Please design the round duct in which the sprayer's fan runs. There are 200 a year.

The datum is the rear face of a flat steel ring with a 706 mm opening, on which the duct stands. The blades sweep a radius of 349 mm, centred 62 mm behind the datum, at 2,000 rpm, and must never touch.

Two wire guards fit inside. Each has a hoop 705 mm across and 25 mm wide with six M6 threads, at 15° and every 60° from there. The hoops' middles are 14.5 and 131.5 mm behind the datum, and the screws come from outside. Somebody may lean on a guard with 500 N. The open end is within reach of hands, and the whole unit is hosed down.

A strip of S235, 2 mm thick and 144 mm wide, is rolled to 710 mm outside and seam-welded; the bead is ground flush inside, or the hoops would catch on it. Its bore is then 706 mm, flush with the ring's opening, and 4 mm remain at the blade tips.

Thin sheet does not stay round by itself. Here the ring holds one end and the rear guard's hoop the other, which is why the duct ends level with that hoop. The hoops have 0.5 mm of room all round and slide in.

For each hoop the duct has six 6.6 mm holes. A 500 N lean near the rim may fall almost whole on one screw; even then the edge of the sheet takes only 500 / (6 × 2) = 42 MPa, and S235 yields at 235. The open rim is broken by 0.3 mm for the hands that meet it; the other edge disappears in the weld. Bare S235 would rust under the hose, so duct and ring are painted after welding.

The model, in FreeCAD:

```python
"""Drum."""

import math

import FreeCAD as App
import Part
from FreeCAD import Vector

CLEAR = {3: 3.4, 4: 4.5, 5: 5.5, 6: 6.6, 8: 9, 10: 11, 16: 17.5}  # ISO 273 clearance holes
EDGE_BREAK = 0.3  # on cut pieces too long for the tumbler; dressed at the bench with flap disc and abrasive brush
FAN_T = 3
OUTLET_Z = 75
DRUM_R = 355
DRUM_T = 2
DRUM_END = 222
BAND_W = 25
BAND_SCREWS = [15 + 60 * k for k in range(6)]
BANDS_Z = {"outlet": OUTLET_Z + FAN_T + 2 + BAND_W / 2, "inlet": DRUM_END - BAND_W / 2}  # wire guards; the outlet's keeps a hand out of the blades


def polar(r, angle):
    return r * math.cos(math.radians(angle)), r * math.sin(math.radians(angle))


def rod(d, a, b):
    """A cylinder from point a to point b."""
    return Part.makeCylinder(d / 2, (b - a).Length, a, b - a)


def make_rolled(r, t, width):
    """A strip rolled to the outside radius r."""
    return Part.makeCylinder(r, width).cut(Part.makeCylinder(r - t, width))


DRUM = (DRUM_R, DRUM_T, DRUM_END - OUTLET_Z - FAN_T)
DRUM_HOLES = [(CLEAR[6], angle, z - OUTLET_Z - FAN_T) for z in BANDS_Z.values() for angle in BAND_SCREWS]


def make_screwed_ring(ring, screw_holes):
    holes = [
        rod(d, Vector(*polar(ring[0] - 8, angle), z), Vector(*polar(ring[0] + 2, angle), z))
        for d, angle, z in screw_holes
    ]
    return make_rolled(*ring).cut(holes)


drum = make_screwed_ring(DRUM, DRUM_HOLES)
rim = [e for e in drum.Edges if e.CenterOfMass.z > DRUM[2] - 0.01]
result = drum.makeChamfer(EDGE_BREAK, rim)  # the inlet's rim; the other is welded

Part.show(result)
```
